- Job: joins two ball-joint spheres along the front or rear of a camera platform's base. 100 a year.
- Datum: midway between the sphere centres; x along, y up, z outward.
- Spheres: radius 25 mm at x = ±66. Each has a notch with faces at z = −10 and |x| = 56, and a 2 mm radius in the corner between them. The z = −10 face has M3 threads at |x| = 48.2, y = −5, 3.3 and 9.6, reached by a driver from inside.
- Corner straps fill |x| = 53 to 56 wherever z is below −14.4.
- The bench can come up to y = −25.2.
- Users' clips need M3 threads at x = ±26, y = −2.7, facing outward, and at x = ±11.5, z = −6, facing down.
- Load: up to 27 N down at one sphere. When the base is bolted to a bench, its feet and bolts bend this piece by 7 N·m.
- Indoors, light dust, handled often.

The shape follows the two notches and the clip threads. I mill it from 6061-T6 flat bar in two set-ups, drill the underside in a jig and anodise it.

A 4 mm lug at each end lies in its notch and takes three M3 screws through 3.4 mm holes. Its edge toward the notch's inside corner has a 2.5 mm chamfer, which clears the 2 mm radius there and leaves 1.5 mm of the lug's end to bear on the notch. The edges of a 1.5 mm chamfer would foul that radius by 0.06 mm, and the lug couldn't lie flat against both faces. Outside the notches the beam stands 0.3 mm off the spheres, so only the lugs locate it.

Along the inside runs a low rail, 105.6 mm long, which leaves 0.2 mm to each strap. Outside its middle step it is 17 × 9.5 mm, which alone takes 7 N·m at under 30 MPa and has room for the 7 mm deep holes. Its lowest face, at y = −24, clears the bench by 1.2 mm.

A 5 mm upright wall faces outward. Recessed by 1 mm at the clips, it leaves 4 mm of M3 thread. Inside corners of 3.5 and 1.6 mm suit ordinary end mills.

The part in CadQuery (millimetres):

```python
"""Base cross beam."""

import math
import cadquery as cq

SPHERE_R = 25
PITCH = 132  # sphere centres, left to right and front to back
HALF = PITCH / 2
FLAT = 18  # from a sphere's centre to the flat that faces its strut
M3 = 3
M3_DRILL = 2.5
M3_CLEAR = 3.4
NOTCH = 10
LUG_SCREW = 17.8  # from the sphere's centre to the corner screws
HOUSING_SCREWS, CAP_SCREW = (3.3, 9.6), -5  # their heights
CLEAR_R = SPHERE_R + 0.3  # the beams stand just clear of the spheres
WALL_T, BLEND_R, BLEND_H, BLEND_FOOT = 5, 2.5, 2.8, 26.2
LUG_T, LUG_END, LUG_CHAMFER, STEP_X = 4, HALF - NOTCH, 2.5, 37  # the chamfer clears the 2 mm radius in the notch's corner
CORNER_R, SMALL_R = 3.5, 1.6  # inside corners
WALL_BOTTOM, WALL_SHOULDER, WALL_CREST, CREST_R = -10.5, 8.5, 2.7, 1
SLOT_X, SLOT_W, SLOT_FLOOR = 26, 10, 0
RECESS_BOTTOM, RECESS_DEPTH, SLOT_HOLE_Y = -5.3, 1, -2.7
LIP_L, LIP_W, LIP_H = 70, 1.5, 0.8
RAIL_BOTTOM, RAIL_TOP, RAIL_INNER, RAIL_OUTER, RAIL_ROUND = -22.5, -13, -20, -3, 3
KEEL_L, KEEL_H = 40, 1.5  # the step under the middle of the rail
BLANKING_X, BLANKING_Z = 11.5, -6  # two screws close the accessory holes under the rail
BLANKING_TAP = 6
BLANKING_DRILL = 7
WEB_BOTTOM, WEB_OUTER, HORN_TIP = -15, 2, 49
RIM_R, RIM_H, RIM_BOTTOM = 23.4, 2, -6
STRAP_T = 3
SIDE_INNER = -NOTCH - STRAP_T
RAIL_END = HALF + SIDE_INNER - 0.2
LUG_X = HALF - LUG_SCREW
BASE_SCREWS = (*HOUSING_SCREWS, CAP_SCREW)
BLANKING_PLACES = [(side * BLANKING_X, BLANKING_Z) for side in (-1, 1)]


def chord(radius, offset):
    """Half the chord of a circle at this distance from its centre."""
    return math.sqrt(radius**2 - offset**2)


def slab(half, y0, y1, z0, z1):
    """A block that reaches equally far to both sides of x = 0."""
    return cq.Workplane("XY", origin=(0, (y0 + y1) / 2, z0)).box(2 * half, y1 - y0, z1 - z0, centered=(True, True, False))


def discs(radius, z0, z1):
    """Two round discs on the axes of the spheres."""
    return cq.Workplane("XY", origin=(0, 0, z0)).polarArray(HALF, 0, 360, 2).circle(radius).extrude(z1 - z0)


def near(part, *points):
    """The upright edges at these points and at their mirror images across x = 0."""
    return part.edges("|Z").filter(
        lambda e: any(math.hypot(abs(e.Center().x) - x, e.Center().y - y) < 0.01 for x, y in points)
    )


def lug_screws(heights):
    return [(side * LUG_X, y) for side in (-1, 1) for y in heights]


arch_foot = HALF - chord(SPHERE_R, WALL_SHOULDER)
slot_in, slot_out = SLOT_X - SLOT_W / 2, SLOT_X + SLOT_W / 2

# Rail along the inside
keel_x = (KEEL_L + PITCH) / 2
keel_sides = (
    cq.Workplane("XY", origin=(0, RAIL_BOTTOM - FLAT / 2, RAIL_INNER))
    .pushPoints([(-keel_x, 0), (keel_x, 0)])
    .rect(PITCH, FLAT)
    .extrude(-NOTCH - RAIL_INNER)
    .edges("|Z")
    .fillet(CORNER_R)
)
beam = (
    slab(RAIL_END, RAIL_BOTTOM - KEEL_H, RAIL_TOP, RAIL_INNER, -NOTCH)
    .cut(keel_sides)
    .edges(">Y and <Z")
    .fillet(RAIL_ROUND)
)

# Arched lugs that sit in the spheres' notches
lug_z = (-NOTCH - LUG_T, -NOTCH)
lugs = (
    discs(SPHERE_R, *lug_z)
    .union(slab(LUG_END, RAIL_BOTTOM, WALL_SHOULDER, *lug_z))
    .intersect(slab(LUG_END, RAIL_BOTTOM, FLAT, *lug_z))
    .cut(slab(STEP_X, RAIL_TOP, FLAT, *lug_z))
)
lugs = near(lugs, (STEP_X, RAIL_TOP), (arch_foot, WALL_SHOULDER)).fillet(CORNER_R)
lugs = lugs.edges("(<X or >X) and >Z").chamfer(LUG_CHAMFER)
rim_z = (-NOTCH - LUG_T - RIM_H, -NOTCH - LUG_T)
rims = discs(SPHERE_R, *rim_z).cut(discs(RIM_R, *rim_z)).intersect(slab(LUG_END, RIM_BOTTOM, FLAT, *rim_z))
beam = beam.union(lugs).union(rims)

# Steps from the lugs out to the wall
for bottom, outer in ((RAIL_BOTTOM, RAIL_OUTER), (WEB_BOTTOM, 0)):
    steps = slab(HORN_TIP, bottom, WALL_SHOULDER, -NOTCH, outer).cut(slab(STEP_X, RAIL_TOP, FLAT, -NOTCH, outer))
    steps = near(steps, (STEP_X, RAIL_TOP)).fillet(CORNER_R)
    beam = beam.union(steps.cut(discs(CLEAR_R, -NOTCH, outer)))

# Wall with its crest and two slots
for bottom, outer in ((WEB_BOTTOM, WEB_OUTER), (WALL_BOTTOM, WALL_T)):
    wall = (
        slab(HORN_TIP, bottom, WALL_SHOULDER, 0, outer)
        .cut(slab(slot_out, SLOT_FLOOR, FLAT, 0, outer))
        .union(slab(slot_in, bottom, WALL_CREST, 0, outer))
    )
    wall = near(wall, (slot_in, SLOT_FLOOR), (slot_out, SLOT_FLOOR)).fillet(SMALL_R)
    wall = near(wall, (slot_in, WALL_CREST)).fillet(CREST_R)
    beam = beam.union(wall.cut(discs(CLEAR_R, 0, outer)))

# Coves that run from the outer face up to the two spheres
blend_z = (WALL_T, WALL_T + BLEND_H)
blends = (
    discs(BLEND_FOOT, *blend_z)
    .intersect(slab(HORN_TIP, WALL_BOTTOM, WALL_SHOULDER, *blend_z))
    .cut(discs(CLEAR_R, *blend_z))
)
beam = (
    beam.union(blends)
    .edges("%CIRCLE")
    .filter(lambda e: abs(e.radius() - BLEND_FOOT) + abs(e.Center().z - WALL_T) < 0.01)
    .fillet(BLEND_R)
)
beam = beam.union(slab(LIP_L / 2, WALL_BOTTOM, WALL_BOTTOM + LIP_W, WALL_T, WALL_T + LIP_H))

# Recesses and accessory holes under the slots
recesses = (
    cq.Workplane("XY", origin=(0, RECESS_BOTTOM + FLAT / 2, WALL_T))
    .pushPoints([(-SLOT_X, 0), (SLOT_X, 0)])
    .rect(SLOT_W, FLAT)
    .extrude(-RECESS_DEPTH)
    .edges("|Z")
    .fillet(SMALL_R)
)
beam = beam.cut(recesses)
for d, depth in ((M3, BLANKING_TAP), (M3_DRILL, BLANKING_DRILL)):
    beam = beam.cut(
        cq.Workplane("XZ", origin=(0, RAIL_BOTTOM, 0)).pushPoints(BLANKING_PLACES).circle(d / 2).extrude(-depth)
    )
beam = (
    beam.copyWorkplane(cq.Workplane("XY", origin=(0, 0, WALL_T)))
    .pushPoints([(-SLOT_X, SLOT_HOLE_Y), (SLOT_X, SLOT_HOLE_Y)])
    .hole(M3)
    .pushPoints(lug_screws(BASE_SCREWS))
    .hole(M3_CLEAR)
)

result = beam
```
